We need the end bell of an outer-rotor lift motor. It joins magnet yoke, shaft and blades. Quantity: 240,000 a year.

Datum: the motor's mounting face; z along the axis toward the blades.

- Yoke: steel ring, 108 mm bore, 112 mm outside, ending at z = 59. The magnets inside it end at 53.
- Shaft: 25.01 mm, with a 29 mm flange whose underside is at z = 67.5.
- Upper bearing: its inner ring, 28.8 mm outside, ends at z = 52.
- Stator, which stands still: 100 mm outside, ending at z = 53; its windings, within a 96 mm circle, end at z = 56.
- Blade clamp: lies at z = 70 on four M5 screws at (±15, ±15).
- Blade bolts, 8 mm, reach down to z = 57.5 at (±40, 0); their lock nuts, 13 mm across flats, to z = 59.2.
- Fan disc: its vanes come down to z = 62 outside radius 51.
- The motor's own M5 screws, on a 56 mm circle, must be reached with the bell fitted.

It carries 20 N m, 184 N of thrust and 2,000 rpm, in spray and rain.

Torque goes from yoke to blades and never through the shaft, so the bell is a rim and a hub joined by four spokes. Die casting in A380 gives that shape cheaply at this number.

The disc is 3 mm thick, from z = 59 to 62, with a rib on each spoke. The four windows between the spokes clear the blade bolts' ends and nuts, and a key reaches the motor screws through them as the bell is turned.

A spigot of 107.94 mm, 5.5 mm high, centres the yoke for bonding. At 20 N m the bond there carries about 0.2 MPa.

The hub runs from 52 to 67.5, between bearing and flange. Its foot is 28.3 mm across, so it presses on the inner ring alone. The bore of 24.96 mm grips the shaft by 0.05 mm.

Bore and spigot are turned in one chucking, which keeps the magnets true to the shaft. Four bosses rise to z = 70 and are tapped M5. The bell is painted before it is turned and tapped, with the tops of hub and bosses masked, so that bore, foot, spigot, threads and the seats of flange and clamp stay bare. Turning also bares the rim's underside; the 4 mm of it outside the yoke are painted once the yoke is bonded.

The part in FreeCAD (millimetres):

```python
"""Rotor bell."""

import math

import FreeCAD as App
import Part
from FreeCAD import Vector

PAIR = (1, -1)
QUAD = [(a, b) for a in PAIR for b in PAIR]
UP, DOWN = Vector(0, 0, 1), Vector(0, 0, -1)
CORE_DRAFT = 2
YOKE_BORE = 108
BEARING = (25, 37, 7)  # 6805
HUB_Z = 52
BELL_Z, BELL_T, BELL_RIM, BELL_TOP, BELL_BOSS = 59, 3, 120, 70, 15
STOCK = 0.5  # left on cast faces that are machined


def outline(points, z, inset=0):
    """A closed wire at height z through convex corners (x, y, radius), drawn in by inset."""
    corners = []
    for i, (x, y, radius) in enumerate(points):
        p = Vector(x, y, z)
        before, after = points[i - 1], points[(i + 1) % len(points)]
        a = (Vector(before[0], before[1], z) - p).normalize()
        b = (Vector(after[0], after[1], z) - p).normalize()
        half = a.getAngle(b) / 2
        inward = (a + b).normalize()
        p = p + inward * (inset / math.sin(half))
        r = max(radius - inset, 0)
        reach = r / math.tan(half)
        middle = p + inward * (r / math.sin(half) - r)
        corners.append((p + a * reach, middle, p + b * reach, r))
    edges = []
    for i, (start, middle, end, r) in enumerate(corners):
        if r:
            edges.append(Part.Arc(start, middle, end).toShape())
        edges.append(Part.LineSegment(end, corners[(i + 1) % len(corners)][0]).toShape())
    return Part.Wire(edges)


def rect(x0, x1, y0, y1, radius=0):
    return [(x0, y0, radius), (x1, y0, radius), (x1, y1, radius), (x0, y1, radius)]


def both_sides(points):
    """An outline from its half at +y."""
    return [*points, *[(p[0], -p[1], *p[2:]) for p in reversed(points) if p[1]]]


def prism(points, z, amount, taper):
    """Extrudes an outline from height z; taper draws it in, away from its plane."""
    inset = abs(amount) * math.tan(math.radians(taper))
    return Part.makeLoft([outline(points, z), outline(points, z + amount, inset)], True, True)


def polar(shape, count, start=0):
    return [shape.rotated(Vector(0, 0, 0), UP, start + 360 * k / count) for k in range(count)]


def turned(points):
    """Revolves an outline in (radius, z) about the z axis."""
    corners = [Vector(x, 0, z) for x, z in points]
    return Part.Face(Part.makePolygon([*corners, corners[0]])).revolve(Vector(0, 0, 0), UP, 360)


def post(spots, along, d, length, taper):
    """Round bosses or cored holes of diameter d at their root."""
    tip = d / 2 - length * math.tan(math.radians(taper))
    return [Part.makeCone(d / 2, tip, length, Vector(*at), along) for at in spots]


BELL_BOSSES = [(a * BELL_BOSS, b * BELL_BOSS) for a, b in QUAD]
SPIGOT_R, SPIGOT_Z, HUB_TOP, HUB_BORE = YOKE_BORE / 2 - 0.03, BELL_Z - 5.5, BELL_TOP - 2.5, BEARING[0] - 0.04


def cast_rotor_bell():
    """Hub, four spokes and a rim; the motor screws are driven through its windows."""
    top, bore = BELL_Z + BELL_T, HUB_BORE / 2 - STOCK
    part = turned([
        (bore + 0.2, HUB_Z - STOCK), (14.1, HUB_Z - STOCK), (14.3, HUB_Z + 1), (15.8, HUB_Z + 2),
        (16, BELL_Z), (51, BELL_Z), (51.3, SPIGOT_Z), (SPIGOT_R + 0.3, SPIGOT_Z),
        (SPIGOT_R + 0.5, BELL_Z - STOCK), (BELL_RIM / 2, BELL_Z - STOCK), (BELL_RIM / 2, BELL_Z),
        (BELL_RIM / 2 - 0.2, top), (17.2, top), (17, HUB_TOP), (bore + 0.2, HUB_TOP), (bore - 0.2, BELL_Z),
    ])
    window = prism(both_sides([(20.5, 7, 2), (22, 16.5, 2), (37.5, 31, 2), (48.5, 12, 20)]), top, -BELL_T, 3)
    part = part.cut(polar(window, 4))
    ribs = polar(prism(rect(22, 48, -1.5, 1.5), top, 4, 3), 4, 45)
    bosses = post([(x, y, top) for x, y in BELL_BOSSES], UP, 10.6, BELL_TOP - top, CORE_DRAFT)
    part = part.fuse(ribs + bosses).removeSplitter()
    return part.cut(post([(x, y, BELL_TOP) for x, y in BELL_BOSSES], DOWN, 3.8, BELL_TOP - BELL_Z, CORE_DRAFT))


part = cast_rotor_bell()
r = HUB_BORE / 2
part = part.cut(turned([(0, HUB_Z - 1), (20, HUB_Z - 1), (20, HUB_Z), (r, HUB_Z), (r, BELL_TOP), (0, BELL_TOP)]))
part = part.cut(turned([(SPIGOT_R - 0.5, SPIGOT_Z), (SPIGOT_R, SPIGOT_Z + 0.5), (SPIGOT_R, BELL_Z), (65, BELL_Z), (65, SPIGOT_Z)]))
# M5, tapped through
part = part.cut([Part.makeCylinder(5 / 2, BELL_TOP - BELL_Z + 1, Vector(x, y, BELL_TOP + 1), DOWN) for x, y in BELL_BOSSES])

result = part.removeSplitter()
Part.show(result)
```
